If control fails, this block on a robot's turning shoulder must hit a fixed pin and stop the base axis. Radii are from that axis, heights from the floor; mm.

- Working range ±165° from the position opposite the pin; contact as soon after as is safe.
- Pin: at radius 101, clamped below height 218, its top at 258, with a rubber sleeve 18 across from 232 to 252.
- Mounting: a steel flat at radius 78 with an M8 thread at height 253.
- The shoulder's skirt, out to radius 89, has a notch 30.1 wide, open below, with its top at 263 and R4.5 corners.
- The fixed base ends at height 226.
- Force: 2.1 kN at the drive's peak torque, about 10 kN (estimated) in a crash that bends the pin. The dog must survive.
- Need: 1,000 a year.

The pin is meant to bend and the dog is not, so it is a solid block of C45, milled and zinc plated. Its root fills the notch. The side blow then goes into the skirt, and the single M8 screw keeps the overhanging nose from tipping the root out.

Width sets the stopping angle. At 30 mm, half the dog plus half the sleeve is 24 mm, and asin(24/101) = 13.7°, so contact comes at 166.3°. A nose 34 mm wide would touch at 165.1° and leave no margin.

The nose reaches radius 105, about 7 mm past the point where its flank touches the sleeve. Below height 246 the flanks fall back at 40°. A pin that leans away would otherwise be pushed by the dog's lower edge, near its root, where it resists with far more force. The upper corners are R5, to clear the notch's R4.5. The screw's head is sunk in a 14 mm counterbore.

CAD program (OpenSCAD, mm):

```openscad
// Stop dog. The origin is the screw's axis on the steel flat, at radius 78 and height 253. z, here UP, runs outward from the robot's axis, and y runs down.

$fn = 96;
eps = 0.01;

DISC_R = 89;
CLEAR_M8 = 9;  // ISO 273, medium
// it meets the sleeve at 166.3 degrees
DOG_W = 30;
DOG_REACH = 105;
DOG_NOSE_LOW = 233;
DOG_TOP = 263;
// below this height its flanks fall back at this angle, so a pin that leans keeps its lever
DOG_BLOW = 246;
DOG_RELIEF = 40;
// its root fills a notch in the shoulder's skirt and is screwed to a flat of the steel turntable
DOG_SEAT = 78;
DOG_LOW = 228;
DOG_SCREW_Z = 253;
DOG_GRIP = 12.5;

DOG_T = DOG_REACH - DOG_SEAT;
DOG_ROOT_T = DISC_R - DOG_SEAT;
COUNTERBORE_D = 14;

// The arc that rounds corner p between its neighbours a and b, counterclockwise.
function corner(a, p, b, steps = $fn / 4) =
    let (
        start = atan2(p[1] - a[1], p[0] - a[0]) - 90,
        turn = (atan2(b[1] - p[1], b[0] - p[0]) - start + 270) % 360,
        r = p[2],
        reach = r / cos(turn / 2),
        mid = start + turn / 2,
        centre = [p[0] - reach * cos(mid), p[1] - reach * sin(mid)]
    )
    [for (i = [0 : steps])
        let (angle = start + turn * i / steps)
        centre + r * [cos(angle), sin(angle)]];

// A convex polygon. The third number of a point is that corner's own radius.
module outline(points) {
    n = len(points);
    polygon([for (i = [0 : n - 1])
        each corner(points[(i + n - 1) % n], points[i], points[(i + 1) % n])]);
}

// The screw is the origin, and y runs down.
module dog_root() {
    low = DOG_SCREW_Z - DOG_LOW;
    top = DOG_SCREW_Z - DOG_TOP;
    half = DOG_W / 2;
    outline([[half, low, 1], [-half, low, 1], [-half, top, 5], [half, top, 5]]);
}

module dog_nose() {
    half = DOG_W / 2;
    back = (DOG_BLOW - DOG_NOSE_LOW) * tan(DOG_RELIEF);
    right = [
        [half, DOG_SCREW_Z - DOG_TOP, 5],
        [half, DOG_SCREW_Z - DOG_BLOW, 5],
        [half - back, DOG_SCREW_Z - DOG_NOSE_LOW, 1]
    ];
    outline(concat(right, [for (i = [2 : -1 : 0]) [-right[i][0], right[i][1], right[i][2]]]));
}

difference() {
    union() {
        linear_extrude(DOG_ROOT_T) dog_root();
        linear_extrude(DOG_T) dog_nose();
    }
    // counterbore
    translate([0, 0, DOG_GRIP])
        cylinder(d = COUNTERBORE_D, h = DOG_T - DOG_GRIP + eps);
    // screw
    translate([0, 0, -eps])
        cylinder(d = CLEAR_M8, h = DOG_GRIP + 2 * eps);
}
```
